Please design the conductor that shares battery current among six motors. An aircraft has one for plus and one for minus, which makes 400 a year.

Measure along the bar from its middle. Eight power sockets straddle both bars at 24 mm pitch, from −84 to +84 mm. Each puts one round pin into each bar, 8 mm in diameter and 5.8 mm long. Insulators with M4 threads carry the bar at ±104 mm. On the plus bar only, a small fuse has a 5 mm stud 117 mm from the middle. The two bars' centre lines are 22 mm apart.

Two packs feed neighbouring sockets near one end, and five of the six motors lie to one side of them. All six draw 266 A in steady hover and 800 A for a few seconds. The air is damp at times.

Between the packs and five motors the bar carries 5/6 of the total: 222 A in hover and 667 A for seconds. I use copper, 17 × 4.76 mm. Beside a pin hole (17 − 8.2) × 4.76 = 42 mm² remains, so the current density is 5.3 A/mm² in hover and 16 A/mm² at the peak.

A width of 17 mm leaves 5 mm of air between the bars. The 8 mm pins go through 8.2 mm holes and stand 1 mm proud, which gives solder a fillet.

The bar is a flat laser-cut piece, 248 mm long, with 4.5 mm holes for the insulator screws. Fuse holes of 5.2 mm are cut at both ends, though only one is used, so a single part serves as plus or minus and can't be fitted the wrong way round. It is tinned 5 µm thick against damp and for soldering.

CAD program (CadQuery, mm):

```python
"""Bus bar."""

import cadquery as cq

CLEAR = {3: 3.4, 4: 4.5, 5: 5.5, 6: 6.6}
BAR_SIZE = (17, 248, 4.76)
BAR_X = 11
BAR_Y = 165
SOCKET_Y = [81 + 24 * k for k in range(8)]
INSULATORS = [(x, BAR_Y + y) for x in (-BAR_X, BAR_X) for y in (-104, 104)]
FUSE_Y = 48
FUSE_STUD = 5

result = (
    cq.Workplane("XY")
    .box(*BAR_SIZE, centered=(True, True, False))
    .edges("|Z")
    .fillet(3)
    .faces(">Z")
    .workplane()
    .pushPoints([(0, y - BAR_Y) for y in SOCKET_Y])
    .hole(8.2)
    .pushPoints([(0, y - BAR_Y) for _, y in INSULATORS[:2]])
    .hole(CLEAR[4])
    .pushPoints([(0, FUSE_Y - BAR_Y), (0, BAR_Y - FUSE_Y)])
    .hole(FUSE_STUD + 0.2)
)
```
